This pedestal carries the shoulder of a 20 kg SCARA arm indoors, against 560 N m of tilting moment; 400 are needed a year. From the shoulder axis on the mounting face (x rearward, z up) it meets the table (M12 at ±100, ±100; 8 mm dowels at x −100, y ±73), the drive's Ø147.85 flange at z 284 (on Ø130 a 6 mm dowel at 45° and eleven M6; motor Ø117 below), a 72 mm wide stop block seated at z 333 (M6 at x 94 and 112, 16 mm dowels at x 108, y ±22) that takes 70 kN in a crash (from either side, 66 mm from the axis and at 45° to the middle plane), and a striker sweeping down to z 332 within radius 81. Its rear face at x 136 takes a cable bracket (M8 at y ±35, z 215 and 305; 6 mm dowels at y ±35, z 260; a 32 × 60 mm cable way at z 240) and, over an opening, a connector panel (M4 at y ±57, z 35 and 175); a sole plate closes the bottom (M4 at x −40 and 80, y ±83.5), and the arm passes at z 344. A 6 mm pin at x −90 sets the arm straight ahead, and a small zero plate sits on the side at y −84 (M3 at x 77 and 103, z 330).

A hollow body with a flanged foot and seats on four sides suits a sand casting in A356, heat-treated to T6 for its strength and moulded on its side round one core. The parting lies on the middle plane, so the front and the foot's top fall away from it by 1°; Ø25 spot faces give the M12 washers a flat seat.

General walls are 9 mm. The back is 14 mm, tapped right through for the bracket's M8 screws. The deck is 21 mm thick and leaves 14 mm under the stop block: two 16 mm dowels there bear 2 × 16 × 14 mm² × 200 MPa = 90 kN if they share it evenly. The blow passes 11 mm beside the point midway between them, so one takes 49 of the 70 kN. That is 217 MPa on its 16 × 14 mm², over the 200 at which the metal yields in tension, but under the 280 or so that it bears round a pin.

The drive's flange rests on an 18 mm ledge inside a barrel, and the Ø118 hole in it lets the motor through. Above, the well widens to Ø164 for 9 mm, which clears the striker by 1 mm below and at its rim. Top, back, sole and foot ends carry stock and are milled.

The model, in CadQuery:

```python
"""Pedestal."""

import math
import cadquery as cq

PITCH = {3: 0.5, 4: 0.7}  # ISO metric coarse


def polar(r, angle):
    return r * math.cos(math.radians(angle)), r * math.sin(math.radians(angle))


def circle_of(count, pcd, start=0):
    return [polar(pcd / 2, start + 360 * k / count) for k in range(count)]


def pairs(places):
    """Each (x, y) on both sides of the middle plane."""
    return [(x, side * y) for x, y in places for side in (1, -1)]


MASTER_D = 6
J1_MASTER = 90
INNER_LEVEL = 344
LEAD_IN = 0.5
TIGHT = -0.03
J1_GEAR_HEIGHT = 44  # hat type, size 32
MOUNT = 18
OUTPUT_RECESS = 2
PED_H, PED_FRONT, PED_REAR, PED_HALF, PED_R, PED_BLEND = 340, 99, 136, 87, 106, 10
PED_WALL, PED_BACK_WALL, PED_DECK, PED_BARREL, CAST_FILLET = 9, 14, 21, 86, 3
PED_DRAFT = 1  # the front flat and the foot's top fall away from the middle plane
FOOT_FRONT, FOOT_HALF, FOOT_T, FOOT_CORNER, FOOT_BOLTS, FOOT_DOWELS = 117, 115, 20, 10, 100, 73
FOOT_CROWN = FOOT_T + FOOT_BOLTS * math.tan(math.radians(PED_DRAFT))
SPOT_D, SPOT_Z = 25, FOOT_T - 2  # flat seats in the drafted foot for the M12 washers (ISO 7089)
FLANGE_D, WELL_D, WELL_BORE, WELL_PILOT, LEDGE_T = 148, 150, 118, 12, 18
J1_BASE = INNER_LEVEL + OUTPUT_RECESS - J1_GEAR_HEIGHT
J1_SEAT = J1_BASE - MOUNT
FLANGE_DOWEL, FLANGE_SCREWS = circle_of(12, 130, 45)[:1], circle_of(12, 130, 45)[1:]
SERVICE_Z, SERVICE_W, SERVICE_H, WINDOW_R = 105, 100, 140, 11  # opening behind the connector panel
PASS_Z, PASS_W, PASS_H = 240, 32, 60  # cable way into the bracket
ZERO_X, ZERO_L, ZERO_H, ZERO_T, ZERO_R, ZERO_SCREWS, ZERO_GAP, MARK_W, MARK_DEPTH = 90, 40, 20, 3, 2.5, 13, 1, 3, 2
RACE_D, RACE_DEPTH = 164, 9  # the well's wide mouth, in which the J1 striker runs
STOP_TAIL = 122
STOP_W = 72
STOP_SUNK = 7
STOP_SCREWS, STOP_DOWELS = [(94, 0), (112, 0)], pairs([(108, 22)])
STOP_SEAT_L, STOP_SEAT_W, STOP_SEAT_R = STOP_TAIL, STOP_W + 2 * ZERO_GAP, 7
STOP_PIN = 16  # two dowels carry the stop block's blow into the deck
BRACKET_SCREWS = [(y, z) for z in (215, 305) for y in (35, -35)]
BRACKET_DOWELS = [(35, 260), (-35, 260)]
PANEL_SCREWS = [(y, SERVICE_Z + z) for z in (-70, 70) for y in (57, -57)]
SOLE_FRONT = 97
SOLE_REAR = 129
SOLE_HALF = 89
SOLE_CHAMFER = 43
SOLE_R = 10
SOLE_SUNK = 4
SOLE_SCREWS = pairs([(-40, 83.5), (80, 83.5)])


def drill(body, face, spots, d, depth):
    return body.copyWorkplane(face).pushPoints(spots).hole(d, depth)


def tap(body, face, spots, d, depth):
    """A blind thread is drilled three pitches deeper."""
    body = drill(body, face, spots, d, depth)
    return drill(body, face, spots, d - PITCH[d], depth + 3 * PITCH[d])


def ream(body, face, spots, d, depth):
    """A blind reamed hole has 2 of its drill below it."""
    body = drill(body, face, spots, d, depth)
    return drill(body, face, spots, d - 0.2, depth + 2)


def pedestal_plan(inset, rear, bottom, top):
    """The pedestal's plan, raised from bottom to top."""
    r, front, half = PED_R - inset, inset - PED_FRONT, PED_HALF - inset
    slope = math.tan(math.radians(PED_DRAFT)) * PED_HALF / half
    # where the round meets the front flat and the sides
    v = (math.sqrt(r**2 * (1 + slope**2) - front**2) - front * slope) / (1 + slope**2)
    u = front + slope * v
    side = -math.sqrt(r**2 - half**2)
    return (
        cq.Workplane("XY", origin=(0, 0, bottom))
        .moveTo(front, 0)
        .lineTo(u, v)
        .threePointArc(polar(r, 140), (side, half))
        .lineTo(rear, half)
        .lineTo(rear, -half)
        .lineTo(side, -half)
        .threePointArc(polar(r, -140), (u, -v))
        .close()
        .extrude(top - bottom)
        .edges("|Z")
        .filter(lambda e: e.Center().x < 0 and abs(e.Center().y) > 1)
        .fillet(PED_BLEND)
    )


def pedestal_body():
    """The outside as cast, running on past the back and the foot's ends."""
    edge = FOOT_CROWN - FOOT_HALF * math.tan(math.radians(PED_DRAFT))
    foot = (
        cq.Workplane("YZ")
        .polyline([(-FOOT_HALF, 0), (FOOT_HALF, 0), (FOOT_HALF, edge), (0, FOOT_CROWN), (-FOOT_HALF, edge)])
        .close()
        .extrude(2 * PED_REAR, both=True)
    )
    return (
        pedestal_plan(0, 2 * PED_REAR, 0, PED_H)
        .union(foot)
        .edges()
        .filter(
            lambda e: abs(e.Center().z - FOOT_T) < 2
            and 1 < abs(e.Center().y) < PED_HALF + 1
            and abs(e.Center().x) < PED_REAR
        )
        .fillet(CAST_FILLET)
    )


def pedestal_room(below=10):
    """The cored room: open at the sole, and narrowed under the top by the barrel that holds J1."""
    ledge, roof = J1_SEAT - LEDGE_T, PED_H - PED_DECK
    x = PED_BARREL / 2 + 4
    y = math.sqrt(PED_BARREL**2 - x**2)
    barrel = (
        cq.Workplane("XY", origin=(0, 0, ledge))
        .moveTo(x, y)
        .threePointArc((PED_BARREL, 0), (x, -y))
        .lineTo(x, -PED_R)
        .lineTo(-PED_R, -PED_R)
        .lineTo(-PED_R, PED_R)
        .lineTo(x, PED_R)
        .close()
        .extrude(PED_H)
    )
    return (
        pedestal_plan(PED_WALL, PED_REAR - PED_BACK_WALL, -below, roof)
        .edges("|Z and >X")
        .fillet(2 * CAST_FILLET)
        .cut(barrel)
        .faces(">Z")
        .edges()
        .fillet(CAST_FILLET)
        .edges()
        .filter(lambda e: abs(e.Center().z - ledge) < 0.1 and e.Center().x < PED_BARREL / 2)
        .fillet(CAST_FILLET)
    )


def rear_opening(z, w, h):
    return (
        cq.Workplane("XY", origin=(PED_REAR - PED_BACK_WALL - 1, 0, z))
        .box(2 * PED_BACK_WALL, w, h, centered=(False, True, True))
        .edges("|X")
        .fillet(WINDOW_R)
    )


foot_plan = (
    cq.Workplane("XY", origin=(-FOOT_FRONT, 0, 0))
    .box(FOOT_FRONT + PED_REAR, 2 * FOOT_HALF, PED_H, centered=(False, True, False))
    .edges("|Z")
    .chamfer(FOOT_CORNER)
)

sole_half = [(SOLE_REAR, SOLE_HALF), (SOLE_CHAMFER - SOLE_FRONT, SOLE_HALF), (-SOLE_FRONT, SOLE_HALF - SOLE_CHAMFER)]
sole = (
    cq.Workplane("XY")
    .polyline(sole_half + [(x, -y) for x, y in reversed(sole_half)])
    .close()
    .extrude(SOLE_SUNK)
    .edges("|Z")
    .fillet(SOLE_R)
)

# race, well, flange seat and bore, with a chamfer at each mouth but the flange's
well = (
    cq.Workplane("XZ")
    .polyline([
        (0, PED_H),
        (RACE_D / 2 + LEAD_IN, PED_H),
        (RACE_D / 2, PED_H - LEAD_IN),
        (RACE_D / 2, PED_H - RACE_DEPTH),
        (WELL_D / 2 + LEAD_IN, PED_H - RACE_DEPTH),
        (WELL_D / 2, PED_H - RACE_DEPTH - LEAD_IN),
        (WELL_D / 2, J1_SEAT + WELL_PILOT),
        (FLANGE_D / 2, J1_SEAT + WELL_PILOT),
        (FLANGE_D / 2, J1_SEAT),
        (WELL_BORE / 2 + LEAD_IN, J1_SEAT),
        (WELL_BORE / 2, J1_SEAT - LEAD_IN),
        (WELL_BORE / 2, J1_SEAT - LEDGE_T - 1),
        (0, J1_SEAT - LEDGE_T - 1),
    ])
    .close()
    .revolve(360, (0, 0), (0, 1))
)

stop_seat = (
    cq.Workplane("XY", origin=(STOP_TAIL + ZERO_GAP - STOP_SEAT_L / 2, 0, PED_H - STOP_SUNK))
    .box(STOP_SEAT_L, STOP_SEAT_W, STOP_SUNK, centered=(True, True, False))
    .edges("|Z")
    .fillet(STOP_SEAT_R)
)

zero_seat = (
    cq.Workplane("XY", origin=(ZERO_X, -PED_HALF, PED_H))
    .box(ZERO_L, ZERO_T, 2 * ZERO_H, centered=(True, False, True))
    .edges("|Y")
    .fillet(ZERO_R)
)

# zero mark of J1
zero_mark = (
    cq.Workplane("XZ", origin=(0, -PED_HALF, PED_H))
    .slot2D(2 * MARK_W + 2, MARK_W, 90)
    .extrude(-MARK_DEPTH)
)

pedestal = (
    pedestal_body()
    .cut(pedestal_room())
    .intersect(foot_plan)
    .cut(rear_opening(SERVICE_Z, SERVICE_W, SERVICE_H))
    .cut(rear_opening(PASS_Z, PASS_W, PASS_H))
    .cut(sole)
    .cut(well)
    .cut(stop_seat)
    .cut(zero_seat)
    .cut(zero_mark)
)

# foot: bolts for M12 with their washer seats, and dowels
foot_face = cq.Workplane("XY", origin=(0, 0, SPOT_Z + 2 * CAST_FILLET))
pedestal = (
    pedestal.copyWorkplane(foot_face)
    .pushPoints(pairs([(FOOT_BOLTS, FOOT_BOLTS), (-FOOT_BOLTS, FOOT_BOLTS)]))
    .cboreHole(14, SPOT_D, 2 * CAST_FILLET)
)
pedestal = drill(pedestal, foot_face, pairs([(-FOOT_BOLTS, FOOT_DOWELS)]), 8, None)

# sole
sole_face = cq.Workplane(cq.Plane((0, 0, SOLE_SUNK), (1, 0, 0), (0, 0, -1)))
pedestal = tap(pedestal, sole_face, SOLE_SCREWS, 4, 9)

# flange
flange_face = cq.Workplane("XY", origin=(0, 0, J1_SEAT))
pedestal = drill(pedestal, flange_face, FLANGE_SCREWS, 6, LEDGE_T)
pedestal = ream(pedestal, flange_face, FLANGE_DOWEL, 6 + TIGHT, 8)

# stop and master
stop_face = cq.Workplane("XY", origin=(0, 0, PED_H - STOP_SUNK))
pedestal = drill(pedestal, stop_face, STOP_SCREWS, 6, PED_DECK - STOP_SUNK)
pedestal = drill(pedestal, stop_face, STOP_DOWELS, STOP_PIN + TIGHT, PED_DECK - STOP_SUNK)
pedestal = ream(pedestal, cq.Workplane("XY", origin=(0, 0, PED_H)), [(-J1_MASTER, 0)], MASTER_D, 10)

# bracket and panel
rear_face = cq.Workplane("YZ", origin=(PED_REAR, 0, 0))
pedestal = drill(pedestal, rear_face, BRACKET_SCREWS, 8, PED_BACK_WALL)
pedestal = ream(pedestal, rear_face, BRACKET_DOWELS, 6 + TIGHT, 8)
pedestal = tap(pedestal, rear_face, PANEL_SCREWS, 4, 9)

# zero
zero_face = cq.Workplane("XZ", origin=(0, ZERO_T - PED_HALF, 0))
pedestal = tap(pedestal, zero_face, [(ZERO_X + s * ZERO_SCREWS, PED_H - ZERO_H / 2) for s in (-1, 1)], 3, 7)

result = pedestal
```
